Closing the top of a small oven held at 100 °C, this lid also anchors a post that steadies the gauge's upper structure. With its underside and axis as datum, it lies on a 56 mm sleeve and takes two M3 countersunk tie screws at 24 mm radius, at 105 and 285°, under flat foam; three live 0.8 mm pins rise through it at x = 3, 13.5 and −16.5 mm on y = 0 to a height of 6.7 mm, where wires are soldered on from above, and wiring in 3.2 mm sleeving passes at 24 mm radius and 45°. The post has a 12.9 mm foot, is held by one M3 screw at (0, −15) and is pushed sideways with up to 150 N, 10.6 mm above the lid; 3,000 lids are made a year.

Two neighbours settle the thickness. The pins end at 6.7 mm and must stand out far enough to solder, while the post's screw wants thread. At 4.5 mm the pins show 2.2 mm and the M3 thread is one and a half diameters long. The side push asks about 150 × 10.6/6.45 = 250 N of that screw, which is light work for M3.

Each pin passes a 3 mm hole, with 1.1 mm of air round it, so it neither touches the lid nor needs exact alignment. The wiring has a 4.5 mm hole.

The ties are countersunk to 5.8 mm, a little over their 5.5 mm heads, so that they lie flush under the foam.

Aluminium 6061 keeps the lid close to the sleeve's temperature. It is faced on the bar, parted off and drilled in a jig.

The model, in CadQuery:

```python
"""Oven lid. Its top face is at z = 0 and its underside, the datum, at z = -4.5."""

from math import cos, radians, sin
import cadquery as cq

M3 = 3
M3_CLEAR = 3.4
CSK_HEAD, CSK_RIM = 5.5, 0.15
FREE_D = 30
DISC_D, RING_D = 12, FREE_D - 3  # two round electrodes inside the oven; they set the places of the first two pins
LEADS = [(DISC_D / 4, 0), (RING_D / 2, 0), (-16.5, 0)]
LEAD_CLEAR = 3
OVEN_D = 56
OVEN_LID_T = 4.5
WALL_R = 24
TIE_ANGLES = (105, 285)
DUCT_ANGLE = 45
DUCT_D = 4.5
STEADY_AT = (0, -15)


def polar(r, angle, centre=(0, 0)):
    return centre[0] + r * cos(radians(angle)), centre[1] + r * sin(radians(angle))


TIES, DUCT_AT = [polar(WALL_R, a) for a in TIE_ANGLES], polar(WALL_R, DUCT_ANGLE)

lid = (
    cq.Workplane("XY")
    .circle(OVEN_D / 2)
    .extrude(-OVEN_LID_T)
    .pushPoints(TIES)
    .cskHole(M3_CLEAR, CSK_HEAD + 2 * CSK_RIM, 90)
    .pushPoints([STEADY_AT])
    .hole(M3)
    .pushPoints(LEADS)
    .hole(LEAD_CLEAR)
    .pushPoints([DUCT_AT])
    .hole(DUCT_D)
)

result = lid
```
